A child clamps the layers of a toy's jaw together with two-part snap rivets. This is the half that goes in first.

- The stack is 12 mm nominal, but sheet tolerances make it 11.0 to 13.2 mm. Its outer layers are 3 mm plywood; the middle is 6 mm plywood or foam. The plywood holes are 6.4 mm.
- The other half comes from the far side. It has two springy prongs, 3.3 mm across, with three rows of teeth to 4.1 mm across, 0.7 mm apart. The middle row is 9.7 mm from its head.
- The finished jaw must have no slop between its layers and must stay clamped at any thickness in the range.
- The part must go into a 3 mm sheet with a push of less than 50 N, and stay there while the other layers are stacked on it.
- Six per toy: 600,000 a year.

The ratchet moves in steps of 0.7 mm while the stack may have any thickness, so something must spring. I make it the head: 16 mm across, 0.8 mm thick and dished by 1.0 mm, which is 0.3 mm more than one step. Moulded PA6 is tough enough to flex like this.

The two ends of the range set the lip's place and the dish's depth. A lip 2 mm from the rim meets the first row of teeth at 9.0 + 2 = 11.0 mm, so the thinnest stack leaves the head unflexed and isn't clamped. The thickest then needs 13.2 - 10.4 - 2 = 0.8 mm of flex, which is the whole of a 0.8 mm dish, with nothing left for the click. So I put the lip 1.9 mm from the rim and make the dish 1.0 mm deep. The head flexes by 11.0 - 9.0 - 1.9 = 0.1 mm on the thinnest stack and 13.2 - 10.4 - 1.9 = 0.9 mm on the thickest, which leaves 0.1 mm for the click.

The barrel goes through all three layers and pins them. It is 6 mm in diameter and 10.7 mm long, just short of the thinnest stack. When the first row catches, the barrel's end is still 9.0 + 1.9 - 10.7 = 0.2 mm from the other head, so it never holds the halves apart. Three crush ribs, 0.5 mm wide, take up the slack in the 6.4 mm holes. They bite 0.15 mm at the head and less toward the tip. I expect about 35 N to seat it in one sheet, to be tested.

Inside, a 3.4 mm lip sits 1.9 mm from the head's rim. The prongs' teeth click past it into a bore of about 4.3 mm, which leaves them room to spring out. The tip is chamfered, to find the holes.

CAD program (build123d, mm):

```python
"""Rivet back. The head's rim lies on z = 0. The barrel pins the jaw's layers together; the dished head presses on the cheek, and spans the step from tooth to tooth."""

from build123d import *

CAP_DRAFT = 0.6
RIVET_HEAD_D = 16
RIVET_D = 6
RIVET_HOLE = 6.4
RIVET_BORE, RIVET_L, RIVET_CATCH = 3.4, 10.7, 1.9  # the back's barrel pins all three layers, and has a lip inside
RIVET_RIBS, RIVET_RIB_W, RIVET_BITE = 3, 0.5, 0.15  # its slim crush ribs leave the jaw no slop, and go into the plywood by a child's hand
RIVET_DISH = 1  # the thickest stack takes 0.9 of it
RIVET_DISH_T = 0.8
PRONG_BARB = 0.35


def revolved(*points):
    """A half section of (radius, height) points, ready to revolve about Z. A third number rounds that corner."""
    with BuildSketch(Plane.XZ, mode=Mode.PRIVATE) as half:
        Polygon(*[point[:2] for point in points], align=None)
        for r, z, corner in (point for point in points if len(point) == 3):
            fillet(half.vertices().sort_by_distance((r, z, 0))[0], corner)
    return half.sketch


r, bore, room, rim = RIVET_D / 2, RIVET_BORE / 2, RIVET_BORE / 2 + PRONG_BARB + 0.1, RIVET_HEAD_D / 2
crown = -RIVET_DISH - RIVET_DISH_T
with BuildPart() as back:
    revolve(revolved((0, crown), (r + 0.5, crown), (rim, -RIVET_DISH_T, 0.4), (rim, 0), (rim - 0.5, 0), (r + 0.5, -RIVET_DISH), (r + 0.05, -RIVET_DISH),
                     (r - 0.05, RIVET_L), (0, RIVET_L)), Axis.Z)
    with BuildSketch(Plane.XY.offset(-RIVET_DISH)):
        with PolarLocations(RIVET_HOLE / 2 + RIVET_BITE, RIVET_RIBS):
            Rectangle(1, RIVET_RIB_W, align=(Align.MAX, Align.CENTER))
    extrude(amount=RIVET_DISH + RIVET_L - 0.2, taper=CAP_DRAFT)
    revolve(revolved((r - 0.25, RIVET_L), (r + 1, RIVET_L - 1.5), (r + 1, RIVET_L)), Axis.Z, mode=Mode.SUBTRACT)
    revolve(revolved((0, crown), (room + 0.04, crown), (room, RIVET_CATCH), (bore, RIVET_CATCH), (bore, RIVET_CATCH + 0.2), (room, RIVET_CATCH + 0.65),
                     (room + 0.08, RIVET_L), (0, RIVET_L)), Axis.Z, mode=Mode.SUBTRACT)

result = back.part
```
